- End fitting that joins a small cylinder's rod to a 30 mm pin on a tilting tool head.
- Takes a pressed bronze bush, 30 mm in bore, 40 mm outside and 40 mm long.
- Sits in a fork 48 mm wide and needs some side play.
- The rod is 29.9 mm in diameter, its end coned for welding to a flat face 27 mm from the pin's centre.
- Push 54 kN and pull 34 kN at peak, with shocks from the tool.
- The pin swings in the bush as the head tilts; mud and dust get in.
- Make 12 a year.

A forged eye would need a die, too dear for twelve a year, so this is a ring turned from S355 bar with one flat milled on it. Turning gives the bush a round, square seat in the same setting as the faces.

The ring is 44 mm wide. That covers the 40 mm bush and leaves 2 mm each side in the fork. Outside it is 64 mm across, a wall of 12 mm round the 40 mm bore. At peak pull the two sides see 34,000 / (2 × 12 × 44) = 32 MPa, which leaves plenty for shocks.

The flat lies 27 mm from the centre and is 34 mm long, so the 30 mm rod stands wholly on it. Between flat and bore 7 mm of metal remains. The bush therefore goes in after welding, when the bore can be checked. The edges are broken by 1 mm to start the bush.

The model, in OpenSCAD:

```openscad
// Eye 30.

$fn = 96;

BUSH_WALL = 5;
LEAD_IN = 1;

size = 30;  // pin
width = 44;
radius = 32;
flat = 27;  // pin to its flat

eps = 0.01;

// A ring with broken edges.
module sleeve(outer, inner, length, edge = LEAD_IN) {
    a = inner / 2;
    b = outer / 2;
    rotate_extrude()
        polygon([
            [a + edge, 0], [b - edge, 0], [b, edge], [b, length - edge],
            [b - edge, length], [a + edge, length], [a, length - edge], [a, edge]
        ]);
}

difference() {
    sleeve(2 * radius, size + 2 * BUSH_WALL, width);
    translate([flat, -radius - eps, -eps])
        cube([radius, 2 * (radius + eps), width + 2 * eps]);
}
```
